This piece joins a welding table's faceplate to its reducer through insulation. Z = 0 is the top of an insulating disc, on the table axis. The disc has a rim of 280.4 inside diameter, 3 high, and a centring lip of 155.6, 9 high. On a 244 circle come twelve M12 bolts in 16 mm sleeves, from 15° every 30°, and 12 mm pins at 0° and 150°, 6 high.

Each bolt pulls 36 kN. Its insulated stack, 21 high with the head, needs a flat ring of 208.4 to 279.6.

The faceplate bears at Z 26. It has a 380 recess, 2 deep, an 8 mm relief between 208 and 280, ten M12 bolts on 346 from -90°, and a 10 mm pin pressed in 15 deep at -72°. A 192 cap, 2 thick, drops through its 196 bore onto four M5 screws on 176, from 45°.

Loads: 4 kN m tipping, 6.4 kN m torque, spatter above. 60 yearly.

The bolt stacks are 21 mm high and the plate's relief gives only 8 mm, so they must sink into the hub. A groove of 208 to 280 mm with its floor at 10 mm puts the heads at 31 mm, 3 mm under the relief's top at 34. A well of 198 mm takes the cap, and the wall between them keeps spatter off the bolts.

Underneath, a spigot of 279.94 mm, 4 mm high, enters the disc's rim and holds the flange 1 mm above it. The top's 379.94 mm outside centres the faceplate.

The price is a 6 mm section where flange meets spigot. Tipping gives 4e6 / (π x 140²) = 65 N/mm there. With 18 mm of lever from the bolts, that is up to 195 MPa, so I use C45, flame-cut and milled on both sides, and want a fatigue test. The plate's pin seats on the floor of its hole, over a 5 mm hole for knocking it out.

The model, in CadQuery:

```python
"""Hub. Z = 0 is the face of its spigot, which lies on the insulator."""

import math
import cadquery as cq

LEAD = 1  # lead-in chamfer of bores and spigots
FIT = 0.06  # play of a spigot in its bore, taken off the spigot
DOWEL_D = 10
DOWEL_PRESS = 0.03
COLLAR_HOLE = 16.5
PLATE_BORE = 196
PLATE_CIRCLE = 346
PLATE_BOLTS = 10
PLATE_M = 12
PLATE_DOWEL_ANGLE = 18
PLATE_DOWEL_L = 24
PLATE_DOWEL_IN = 9
PLATE_DOWEL_SHANK, KNOCK_OUT_D = PLATE_DOWEL_L - PLATE_DOWEL_IN, 5  # the pin seats on the floor of the hub's hole, over a vent, and the plate shuts it in
HUB_D, HUB_T, HUB_SPIGOT, HUB_FLOOR, HUB_BORE = 380, 26, 4, 10, 156
HUB_WELL, HUB_GROOVE = PLATE_BORE + 2, (208, 280)
HUB_DOWEL_ANGLES = (0, 150)
HUB_DOWEL_D = 12
CAP_CIRCLE = 176
CAP_M = 5


def ring(d, count, start=0, at=(0, 0)):
    """Points spaced evenly on a circle."""
    angles = [math.radians(start + 360 * k / count) for k in range(count)]
    return [(at[0] + d / 2 * math.cos(a), at[1] + d / 2 * math.sin(a)) for a in angles]


def spaced(d, angles):
    """Points on a circle at these angles."""
    return [ring(d, 1, angle)[0] for angle in angles]


class Drive:
    """A hollow RV reducer with an offset servo motor. Z is the axis, 0 the output face, and the motor lies toward +X."""

    def __init__(self, carrier_d, output_circle, output_bolts, dowel_angles):
        self.carrier_d = carrier_d
        self.output_spots = ring(output_circle, output_bolts, 180 / output_bolts)
        self.output_dowels = spaced(output_circle, dowel_angles)


TABLE = Drive(carrier_d=280, output_circle=244, output_bolts=12, dowel_angles=HUB_DOWEL_ANGLES)
CAP_SCREWS = ring(CAP_CIRCLE, 4, 45)
PLATE_SPOTS = ring(PLATE_CIRCLE, PLATE_BOLTS)
PLATE_DOWELS = ring(PLATE_CIRCLE, 1, PLATE_DOWEL_ANGLE)
HUB_SPOTS, HUB_DOWELS = ([(y, -x) for x, y in spots] for spots in (PLATE_SPOTS, PLATE_DOWELS))  # from the plate's axes to the hub's, whose X is the plate's Y

inner, outer = HUB_GROOVE
spigot_r, hub_r = (TABLE.carrier_d - FIT) / 2, (HUB_D - FIT) / 2

# The half section that is revolved about Z
hub = (
    cq.Workplane("XZ")
    .polyline([
        (HUB_BORE / 2, 0),
        (spigot_r - LEAD / 2, 0),
        (spigot_r, LEAD / 2),
        (spigot_r, HUB_SPIGOT),
        (hub_r, HUB_SPIGOT),
        (hub_r, HUB_T - LEAD / 2),
        (hub_r - LEAD / 2, HUB_T),
        (outer / 2, HUB_T),
        (outer / 2, HUB_FLOOR),
        (inner / 2, HUB_FLOOR),
        (inner / 2, HUB_T),
        (HUB_WELL / 2, HUB_T),
        (HUB_WELL / 2, HUB_FLOOR),
        (HUB_BORE / 2, HUB_FLOOR),
    ])
    .close()
    .revolve(360, (0, 0), (0, 1))
)

hub = (
    hub.copyWorkplane(cq.Workplane("XY"))
    .pushPoints(TABLE.output_spots).circle(COLLAR_HOLE / 2).cutBlind(HUB_FLOOR)
    .pushPoints(TABLE.output_dowels).circle(HUB_DOWEL_D / 2).cutBlind(HUB_FLOOR)
    .pushPoints(CAP_SCREWS).circle(CAP_M / 2).cutBlind(HUB_FLOOR)
    .pushPoints(HUB_SPOTS).circle(PLATE_M / 2).cutBlind(HUB_T)
    .pushPoints(HUB_DOWELS).circle(KNOCK_OUT_D / 2).cutBlind(HUB_T)
    .copyWorkplane(cq.Workplane("XY", origin=(0, 0, HUB_T - PLATE_DOWEL_SHANK)))
    .pushPoints(HUB_DOWELS).circle((DOWEL_D - DOWEL_PRESS) / 2).cutBlind(PLATE_DOWEL_SHANK)
)

result = hub
```
